Panning frame of a ball launcher's head; 3,000 a year, outdoors. Datum: pan axis, floor underside; x right, y rearward, z up, mm.

- Pan stud: 12 spigot, 40 collar below; 3 dowel at x 15.
- Stiffening plate on the floor: 116 × 66 from y −21; M6 at (±48, −11), (±48, 35).
- Head: arrives assembled, 12 journals 177 over their ends; tilt axis y −58, z 106. Flange bearings: M6, 48 apart.
- Tilt crank reaches x 63. Its link is pinned to the head from the right, at y −32, z 58 with the head at 5°; pin head 13. Two 60 diameter motors reach x 117, centred 85 from the tilt axis, and swing 55°.
- Gearboxes: pan shaft (0, 105), downward; tilt shaft on the right, y 33, z 30, inward. M4 holes 35 and 13 either side, 30 apart.
- Left: M5 stay pin, y 2, z 112.
- M8 sensors: floor (−42, 70); right, y 0, z 100. M4 cable clamp: right, y −18, z 109.
- Recoil: 460 N at the tilt axis, 46 N m at the stud.

The head comes as a finished unit that is wider over its journals than any frame that fits between crank and bearings. Closed bearing holes would therefore not let it in. I make a deep U whose cheeks end in open forks: slots 14 mm wide, rising forward at 25°. The journals rest there until the flange bearings are slid on and bolted across the slots.

It is laser-cut from 3.04 mm mild steel, bent twice and powder-coated. The cheeks stand 135.4 mm apart, which leaves 4.7 mm beside the crank. The forks reach 35 mm from the tilt axis; the motors come no nearer than 55 mm, so they swing past.

The floor extends rearward for the pan gearbox and narrows beside it. The stiffening plate spreads the stud's moment to four screws nearer the cheeks. Pressed-in nuts take the bearing bolts, stay pin and cable clamp, since the sheet is thin for threads.

CAD program (CadQuery, mm):

```python
"""Yoke. Turns with the pan stud, and carries both aiming drives and, in the saddles of its cheeks, the head. Drawn in the launcher's own axes: the pan axis stands at y -50, and the floor's underside at z 77."""

import math
import cadquery as cq

SHEET = 3.04
SHEET_R = 3.1
CUT_PLAY = 0.3
CLEAR = {3: 3.4, 4: 4.5, 5: 5.5, 6: 6.6, 8: 9}
CLINCH = {3: (4.2, 6.3, 1.5), 4: (5.4, 7.9, 2), 5: (6.4, 8.7, 2), 6: (8.7, 11, 4)}  # hole, body, height
BEND = SHEET + SHEET_R
YOKE_CLAMP = (-68, 186)
GEARBOX_HOLES = [(x, y) for x in (-35, 13) for y in (-15, 15)]
ELEVATION = 5
PAN_Y, TILT_Y, TILT_Z = -50, -108, 183
YOKE_Z, YOKE_X, YOKE_FRONT, SADDLE_WIDE, SADDLE_RISE = 77, 67.7, -71, 14, 25
YOKE_PLATE_SCREWS = ((48, -61), (48, -15))
PAN_PLATE_TAIL = (42, 49)
STUD_DOWEL_R = 15
UNIT_SPAN = 48
PAN_DRIVE_Y = PAN_Y + 105
TILT_DRIVE, EAR, LINK_L = (-17, 107), (30, -46), 90
PAN_SENSOR = (-PAN_PLATE_TAIL[0], 20)
TILT_SENSOR = (-50, 177)
CHUTE_CENTRE = (-47, 340.5)
CHUTE_R = 178
STAY_UNDER = 10
STAY_BEARING = -62
STAY_HEADING = 171


def pair(x, *rest):
    return [(x, *rest), (-x, *rest)]


def holes(sketch, places, d):
    """Round holes in the sketch."""
    sketch.push(places).circle(d / 2, mode="s").reset()


def outline(*points):
    """A sketch from corners (x, y) or (x, y, radius)."""
    wire = cq.Wire.makePolygon([cq.Vector(*p[:2]) for p in points], close=True)
    shape = cq.Sketch().face(wire)
    for x, y, *radius in points:
        if radius:
            shape.vertices(cq.selectors.NearestToPointSelector((x, y, 0))).fillet(radius[0]).reset()
    return shape


def fold(s, rear):
    """The bend between the floor and the cheek on side s, from the front to the rear."""
    c = math.sqrt(0.5)
    return (
        cq.Workplane("XZ", origin=(0, rear, 0))
        .moveTo(s * edge, YOKE_Z)
        .threePointArc((s * (edge + BEND * c), root - BEND * c), (s * (edge + BEND), root))
        .lineTo(s * (edge + SHEET_R), root)
        .threePointArc((s * (edge + SHEET_R * c), root - SHEET_R * c), (s * edge, YOKE_Z + SHEET))
        .close()
        .extrude(rear - YOKE_FRONT)
    )


def polar(r, angle):
    """A step in the side view (y, z), at that angle above the rearward direction."""
    return cq.Vector(r * math.cos(math.radians(angle)), r * math.sin(math.radians(angle)))


def fork(out, across, *radius):
    """A corner of a cheek's fork, measured from the tilt axis along its saddle and across it."""
    at = TILT_AT + polar(out, 180 - SADDLE_RISE) + polar(across, 90 - SADDLE_RISE)
    return at.x, at.y, *radius


# Places in the side view (y, z)
TILT_AT = cq.Vector(TILT_Y, TILT_Z)
EAR_AT = TILT_AT + polar(EAR[0], -ELEVATION) + polar(EAR[1], 90 - ELEVATION)
STAY_AT = cq.Vector(*CHUTE_CENTRE) + polar(CHUTE_R + STAY_UNDER, STAY_BEARING)
STAY_ROOT = STAY_AT + polar(LINK_L, STAY_HEADING)
YOKE_PLATE_THREADS = [p for at in YOKE_PLATE_SCREWS for p in pair(*at)]


def stud_holes(sketch):
    """Where the pan stud's spigot and dowel pass, in the sketch."""
    holes(sketch, [(0, PAN_Y)], 12 + CUT_PLAY)
    holes(sketch, [(STUD_DOWEL_R, PAN_Y)], 3 + CUT_PLAY)


edge, root = YOKE_X - SHEET_R, YOKE_Z + BEND
rears = {1: TILT_DRIVE[0] + 26, -1: STAY_ROOT.x + 19}
saddle, prong = SADDLE_WIDE / 2, UNIT_SPAN / 2 + 11
upper = [fork(-14, prong, 10), fork(14, prong, 12), fork(14, saddle, 5), fork(-saddle, saddle, saddle - 0.5)]
lower = [fork(-saddle, -saddle, saddle - 0.5), fork(14, -saddle, 5), fork(14, -prong, 12)]

floor = outline(
    (-edge, YOKE_FRONT),
    (edge, YOKE_FRONT),
    (edge, rears[1]),
    (edge - 5, rears[1]),
    (26, PAN_DRIVE_Y + 24, 10),
    (-46, PAN_DRIVE_Y + 24, 8),
    (5 - edge, PAN_SENSOR[1], 20),
    (5 - edge, rears[-1]),
    (-edge, rears[-1]),
)
stud_holes(floor)
holes(floor, YOKE_PLATE_THREADS, CLEAR[6])
holes(floor, [(x, PAN_DRIVE_Y + y) for x, y in GEARBOX_HOLES], CLEAR[4])
holes(floor, [(0, PAN_DRIVE_Y)], 14)
holes(floor, [PAN_SENSOR], 8.4)
yoke = cq.Workplane("XY", origin=(0, 0, YOKE_Z)).placeSketch(floor).extrude(SHEET)

for s, rear in rears.items():
    shoulder = [(rear, 152, 8), (TILT_SENSOR[0] + 10, 194, 20)] if s > 0 else [(rear, STAY_ROOT.y + 11, 15)]
    cheek = outline(
        (YOKE_FRONT, root),
        (rear, root),
        *shoulder,
        *upper,
        *lower,
        (EAR_AT.x - 18, EAR_AT.y - 11, 15),
        (YOKE_FRONT, 104, 15),
    )
    holes(cheek, [fork(0, across) for across in (UNIT_SPAN / 2, -UNIT_SPAN / 2)], CLINCH[6][0])
    if s > 0:
        holes(cheek, [TILT_DRIVE], 14)
        holes(cheek, [(TILT_DRIVE[0] + y, TILT_DRIVE[1] - x) for x, y in GEARBOX_HOLES], CLEAR[4])
        holes(cheek, [TILT_SENSOR], 8.4)
        holes(cheek, [YOKE_CLAMP], CLINCH[4][0])
        holes(cheek, [(EAR_AT.x, EAR_AT.y)], 16)  # the link's pin and its driver pass here
    else:
        holes(cheek, [(STAY_ROOT.x, STAY_ROOT.y)], CLINCH[5][0])
    inner = YOKE_X if s > 0 else -YOKE_X - SHEET
    flange = cq.Workplane("YZ", origin=(inner, 0, 0)).placeSketch(cheek).extrude(SHEET)
    yoke = yoke.union(fold(s, rear)).union(flange)

result = yoke
```
